In a two-stage vacuum ejector, air from the suction pad may flow into stage two but never back. This part must open to a weak flow and shut by itself as the vacuum deepens. Datum: the centre of a 4.5 mm hole in the flat floor of a pocket in the body; pad air comes out of that hole. The pocket is 7.4 mm wide with round ends, runs from 8.0 mm below the datum to 5.0 above, and is 4 mm deep. The ejector block is clamped over it. The block's solid face stands 4.9 mm off the pocket floor up to 4.0 mm below the datum; above that a window leads to stage two. Back pressure when shut is at most 0.09 MPa. Blow-off air also leaves the opening way. Clean air, 5 to 50 °C, 20,000 a year.

A rubber flap needs no spring, pin or separate seat, so flap and fixing are one NBR moulding.

The foot fills the pocket's lower end with 0.05 mm of play. It is 5.7 mm tall in a 4.9 mm space, so clamping the block squeezes it by 0.8 mm, or 14%, and holds it without a fastener. It ends 4.7 mm below the hole's centre, under the solid part of the block and clear of the window.

The flap is 0.8 mm thick, so that a weak flow can bend it. At 6.4 mm wide it covers the 4.5 mm hole with at least 0.95 mm of land all round, and it stays 0.5 mm clear of the pocket walls so it cannot rub. When shut it carries 15.9 mm² × 0.09 MPa = 1.4 N, which presses it onto the flat floor. Above it, 3.2 mm of pocket depth is free for it to swing open.

The model, in OpenSCAD:

```openscad
// Check valve. A flap on a foot that the diffuser block squeezes against the body.
// The datum, the hole's centre on the pocket floor, is at [0, 32.5, 0]; y points up and z out of the pocket.

$fn = 96;

WIDTH = 15.5;
RECESS = 0.9;
WINDOW_W = 7.4;
CHECK_DEPTH = 4;
CHECK_HINGE = 27.8;
FLAP_T = 0.8;
STAGE_2 = [WINDOW_W, [[0, 32.2], [0, 33.8]]];
CHECK = [WINDOW_W, [[0, 28.2], STAGE_2[1][1]]];

// The outline of a round-ended passage, wider by grow on each side.
module track(passage, grow = 0) {
    hull()
        for (p = passage[1])
            translate(p) circle(d = passage[0] + 2 * grow);
}

module valve() {
    linear_extrude(FLAP_T)
        track(CHECK, -0.5);
    linear_extrude(CHECK_DEPTH + RECESS + 0.8)
        intersection() {
            track(CHECK, -0.05);
            square([WIDTH, 2 * CHECK_HINGE], center = true);
        }
}

valve();
```
